Needed: the arm that pulls a sealed door shut as its latch turns through 90 degrees. 4,000 a year.

Datum is the latch axis, in the plane of the back of the body's rim, where the arm bears when shut. The rim's flat starts 23 mm from the axis; the body's side wall is at 43.5 mm. The opening's edge is 20 mm from the axis, and with the latch open the arm must clear it by at least 2 mm.

A 7.9 mm square tail drives it, corners 1 mm, and a screw with an 11.8 mm flange clamps it from behind. In front, the latch barrel ends 0.4 mm away. A quarter of that end is recessed 2.3 mm, with flanks 2 mm off the axis and metal out to about 9.8 mm radius. Use them as the stops.

Turning must draw the door in by 2.3 mm against a foam gasket that ends at 125 N. Once shut, the gasket must not turn the arm back.

The arm has two jobs in sequence: draw the door in, then hold it. Its leading edge is therefore bent back 15 degrees and falls 2.9 mm, enough for the 2.3 mm of travel. Behind it the arm is flat, so the gasket's push has no slope on which to turn it.

It reaches 32 mm, which laps the rim's flat by 9 mm and stays clear of the side wall. With the latch open, the ramp comes to 14.7 mm from the axis and clears the opening's edge by 5 mm.

S235 plate 4 mm thick is enough. Beside the 8 mm square hole, 11 mm of width remains, and 125 N × 19 mm / 29.3 mm³ = 81 MPa.

The stop is a 4 mm lug, pushed 2 mm out of the plate 9 mm from the axis. It meets one flank at each end of the quarter turn and needs no extra part. Blanking, bending and lug all come from one progressive die, and the cam is then zinc plated.

CAD program (OpenSCAD, mm):

```openscad
// Cam. The origin is on the latch axis at the plate's back face, 4 mm behind
// the plane of the rim's back; z points forward, to the latch barrel.

$fn = 96;

SQUARE = 8;
CAM_REACH = 32;
CAM_W = 19;
CAM_T = 4;
CAM_CORNER = 2;
SQUARE_CORNER = 1;
RAMP_W = 14;
RAMP_L = 10;
RAMP_ANGLE = 15;
RAMP_ROOT = 3;
WAIST_FROM = 4;  // the cam's leading edge falls back to the ramp's root
WAIST_TO = 14;
STOP_D = 4;
STOP_H = 2;
STOP_AT = 9;
eps = 0.01;

module plan() {
    difference() {
        union() {
            circle(d = CAM_W);
            polygon(concat(
                [[0, -CAM_W / 2], [WAIST_FROM, -CAM_W / 2],
                 [WAIST_TO, -RAMP_ROOT], [CAM_REACH, -RAMP_ROOT]],
                [for (a = [0 : 3.75 : 90])
                    [CAM_REACH - CAM_CORNER + CAM_CORNER * cos(a),
                     CAM_W / 2 - CAM_CORNER + CAM_CORNER * sin(a)]],
                [[0, CAM_W / 2]]
            ));
        }
        offset(r = SQUARE_CORNER)
            square(SQUARE - 2 * SQUARE_CORNER, center = true);
    }
}

// a point of the side profile, at radius r and angle a round the fold,
// and l further along the ramp
function fold(r, a, l = 0) = [
    -RAMP_ROOT - r * sin(a) - l * cos(a),
    -CAM_T + r * cos(a) - l * sin(a)
];

// the leading edge is bent back as a ramp, which draws the door in
module ramp() {
    lap = 1;  // runs into the plate
    steps = 5;
    difference() {
        translate([CAM_REACH - RAMP_W, 0, 0])
            rotate([90, 0, 90])
                linear_extrude(RAMP_W)
                    polygon(concat(
                        [[lap - RAMP_ROOT, 0], [lap - RAMP_ROOT, CAM_T]],
                        [for (i = [0 : steps]) fold(2 * CAM_T, RAMP_ANGLE * i / steps)],
                        [fold(2 * CAM_T, RAMP_ANGLE, RAMP_L), fold(CAM_T, RAMP_ANGLE, RAMP_L)],
                        [for (i = [0 : steps]) fold(CAM_T, RAMP_ANGLE * (steps - i) / steps)]
                    ));
        // rounded corners at the tip
        translate([CAM_REACH - RAMP_W / 2, -RAMP_ROOT, -CAM_T])
            rotate([RAMP_ANGLE, 0, 0])
                translate([0, 0, CAM_T - eps])
                    linear_extrude(CAM_T + 2 * eps)
                        for (m = [0, 1])
                            mirror([m, 0])
                                translate([RAMP_W / 2 - CAM_CORNER, CAM_CORNER - RAMP_L])
                                    difference() {
                                        translate([0, -CAM_CORNER - eps])
                                            square(CAM_CORNER + eps);
                                        circle(CAM_CORNER);
                                    }
    }
}

difference() {
    union() {
        linear_extrude(CAM_T) plan();
        ramp();
        translate([STOP_AT, 0, CAM_T - eps])
            cylinder(d = STOP_D, h = STOP_H + eps);
    }
    translate([STOP_AT, 0, -eps])
        cylinder(d = STOP_D, h = STOP_H + eps);
}
```
